- Roof of a small round cage in a child's water-worked toy claw. The claw has two such cages, one above the other, and both take the same roof.
- Datum: the cage's axis.
- Three upright walls, 120° apart and 2 mm thick, have their inner faces 30 mm from the axis. Each ends in a tongue 12.75 mm long and 2 mm high, with 0.4 mm corner chamfers.
- The roof is pushed on to the tongues by hand and must stay there without glue.
- Upper cage: a syringe barrel of 13.6 mm passes along the axis and is steadied here.
- Lower cage: a piston of 12.4 mm passes through during assembly.
- Moving links come within 49 mm of the axis.
- Load: it only keeps the walls upright and the barrel straight.
- Tap water may splash it.
- 100,000 a year.

Nothing here calls for more than a flat plate, so it is laser-cut from 2 mm plywood, as thick as the tongues are high.

The three slots are 12.5 mm long, 0.25 mm less than the tongues. That still grips when slot and tongue each stray by 0.1 mm. Across the sheet the slots are 2.2 mm wide, so a slightly thick wall goes in and the grip comes from the tongue's ends alone.

One 13.9 mm centre hole serves both cages. It gives the barrel 0.3 mm of play and lets the piston through easily, so the child has one kind of roof and can't mix them up.

The disc is 75 mm across. This leaves nearly 5 mm of wood outside the corners of each slot, where the press fit pushes, and stays well inside the links.

The part in CadQuery (millimetres):

```python
"""Top disc. Top of either cage: the barrel passes through the upper one, and the plunger, piston first, through the lower one."""

import cadquery as cq

SHEET = 2
SLIP = 0.2  # play of a tenon across the sheet, so that it grips by its ends only
FINGERS = 3
FINGER_AT = [90 + k * 360 / FINGERS for k in range(FINGERS)]
DISC_D = 75
BARREL_HOLE = 13.9  # takes the barrel of a 5 mL syringe with 0.3 of play
WALL_R = 30  # from the axis to the inner face of a wall
MORTISE = 12.5


def wall_mortises():
    """The three tangential slots that take the walls' tenons."""
    return (
        cq.Workplane("XY")
        .polarArray(WALL_R + SHEET / 2, FINGER_AT[0], 360, FINGERS)
        .rect(SHEET + SLIP, MORTISE)
        .extrude(SHEET)
    )


disc = (
    cq.Workplane("XY")
    .circle(DISC_D / 2)
    .circle(BARREL_HOLE / 2)
    .extrude(SHEET)
    .cut(wall_mortises())
)

result = disc
```
